Ten thin wires run down the hollow shaft of a robot joint, and they survive a full turn each way only if they twist on the axis without bending. Please design what holds them at the top.

Take the joint axis as x = y = 0, and z = 0 at the shoulders of two hexagon posts, 5.5 mm across flats, at x = 7.8, y = ±36.7. A second pair of posts screws down on the first with M3 studs, and whatever lies between is clamped. The bundle is 4.6 mm across. It must be tied with its centre on the axis, 5.5 mm above the shoulders. The wires come up from below and leave to the side.

A cap leaves 12 mm of height above the shoulders. The only load is the wires' own twist and pull. Need: 1,200 a year.

With so little load, thin sheet is enough. I use 1 mm 5052-H32, laser cut and bent once, an alloy that takes a tight bend without cracking.

Two arms 6 mm wide run from the posts to a point 10 mm beside the axis, which leaves the middle open for the wires. Each arm ends in a 3.4 mm hole and is clamped between the posts, so the part needs no screws of its own.

From the middle a tab 5 mm wide bends up to 8.5 mm, well under the cap. Its face stands 2.3 mm from the axis, half the bundle's width, so wires lying on it are centred.

At 5.5 mm height both edges of the tab have a notch 3 mm long and 0.8 mm deep. A cable tie sits there and cannot slide, which keeps the free twisting length constant.

The model, in CadQuery:

```python
"""Large cable bridge. Clamped between the posts, it holds the wires on the axis over the cable tube, so that they twist without bending."""

from math import atan2, cos, degrees, hypot, radians, sin

import cadquery as cq

CLEAR = {2: 2.4, 2.5: 2.9, 3: 3.4, 4: 4.5, 5: 5.5, 6: 6.6, 8: 9}
post_r, post_angle, post = 37.5, 78, 3
bridge_x, bundle_r = 10, 2.3
BRIDGE_T, BRIDGE_W, BRIDGE_TAB, BRIDGE_TIE, BRIDGE_NOTCH = 1, 6, 8.5, 5.5, (0.8, 3)

(depth, length), t = BRIDGE_NOTCH, BRIDGE_T
tab_w = BRIDGE_W - 1
post_places = [
    (post_r * cos(radians(side * post_angle)), post_r * sin(radians(side * post_angle)))
    for side in (1, -1)
]

# What stays flat of the cable bridge.
bridge = (
    cq.Workplane("XY", origin=(bundle_r + 2 * t, 0, 0))
    .box(bridge_x / 2, tab_w, t, centered=(False, True, False))
)
for x, y in post_places:
    arm = (
        cq.Workplane("XY", origin=((bridge_x + x) / 2, y / 2, 0))
        .slot2D(hypot(x - bridge_x, y) + BRIDGE_W, BRIDGE_W, degrees(atan2(y, x - bridge_x)))
        .extrude(t)
    )
    bridge = bridge.union(arm)
bridge = bridge.cut(
    cq.Workplane("XY").pushPoints(post_places).circle(CLEAR[post] / 2).extrude(t)
)

# The cable bridge's tab: its face, which the wires lie on, with x toward the bridge.
tab = (
    cq.Workplane("XZ", origin=(bundle_r, 0, 0))
    .moveTo(3 * t, 0)
    .lineTo(3 * t, t)
    .lineTo(2 * t, t)
    .tangentArcPoint((t, 2 * t), relative=False)
    .lineTo(t, BRIDGE_TAB)
    .lineTo(0, BRIDGE_TAB)
    .lineTo(0, 2 * t)
    .tangentArcPoint((2 * t, 0), relative=False)
    .close()
    .extrude(tab_w / 2, both=True)
)
notches = (
    cq.Workplane("XY", origin=(bundle_r, 0, BRIDGE_TIE))
    .pushPoints([(0, side * tab_w / 2) for side in (1, -1)])
    .box(3 * t, 2 * depth, length)
)

result = bridge.union(tab).cut(notches)
```
